The lower end of a motor cover is open and needs closing against dust and fingers. Datum: the cover's lower face, z = 0, up positive, drive axis at the centre.

The cover's outline there is a 110.7 mm circle cut by a flat at y = −28, with corners of 6 mm radius. Four bosses with M5 threads, 12 mm deep, end at z = 0: (0, 51), (−36, 36), (−44, −23) and (44, −23). The motor's back is at z = 5.8. The part may not stand outside the cover's outline, and there is 25 mm of room below.

In use the drive hangs and this part carries only itself. On the bench the whole drive, 7.7 kg, is set down on this end. It comes off whenever the motor's plugs are reached. Dry air; 300 a year.

Hanging, the part has no load, so a flat plate will do. It is laser-cut from 2 mm 5052 sheet to the cover's own outline and painted. Nothing is folded, since a rim would need room beside the bosses and add a bending step.

The bench load is 76 N. It does not bend the plate, because the drive stands on the four pan heads of the M5 screws, 3.7 mm high, and each passes its share straight up through the plate into a boss. Plate and heads together take 5.7 mm of the 25 mm below.

The holes are 5.5 mm, which allows for some scatter between the cut plate and the cover's threads. All of them lie inside the outline, though two of the screw heads overhang it by up to 0.4 mm. Four screws free the plate when the plugs have to be reached.

The model, in FreeCAD:

```python
"""Bottom plate. Its lower face lies on z = 0 here; the cover's lower face, the datum of the brief, is at z = 2."""

import FreeCAD as App
import Part
from FreeCAD import Vector
from math import asin, cos, degrees, radians, tan

CLEARANCE = {3: 3.4, 4: 4.5, 5: 5.5, 8: 9.0}
PAN_HEAD = {3: (5.6, 2.4), 4: (8, 3.1), 5: (9.5, 3.7)}  # ISO 7045: head, height
Z_PLATE = PAN_HEAD[5][1]  # the plate's height above the bench, where the drive rests on four screw heads
Z_BAND = 107
PLATE_T = 2
Z_COVER = Z_PLATE + PLATE_T
COVER_H = Z_BAND - Z_COVER
COVER_D, COVER_TAPER, COVER_TOP_T, COVER_FLAT, COVER_CORNER = 117, 2, 11, -28, 6
COVER_BODY_H = COVER_H - COVER_TOP_T
COVER_FOOT_D = COVER_D - 2 * COVER_BODY_H * tan(radians(COVER_TAPER))
FEET = [(0, 51), (-36, 36), (-44, -23), (44, -23)]


def cover_outline(d, flat, corner, z):
    up = Vector(0, 0, 1)
    r = d / 2
    y = flat + corner
    angle = asin(y / (r - corner))  # where the right corner meets the circle
    x = (r - corner) * cos(angle)
    a = degrees(angle)
    return Part.Face(Part.Wire([
        Part.makeCircle(corner, Vector(x, y, z), up, -90, a),
        Part.makeCircle(r, Vector(0, 0, z), up, a, 180 - a),
        Part.makeCircle(corner, Vector(-x, y, z), up, 180 - a, 270),
        Part.makeLine(Vector(-x, flat, z), Vector(x, flat, z)),
    ]))


plate = cover_outline(COVER_FOOT_D, COVER_FLAT, COVER_CORNER, 0).extrude(Vector(0, 0, PLATE_T))
for x, y in FEET:
    plate = plate.cut(Part.makeCylinder(CLEARANCE[5] / 2, PLATE_T, Vector(x, y, 0)))

result = plate
Part.show(result)
```
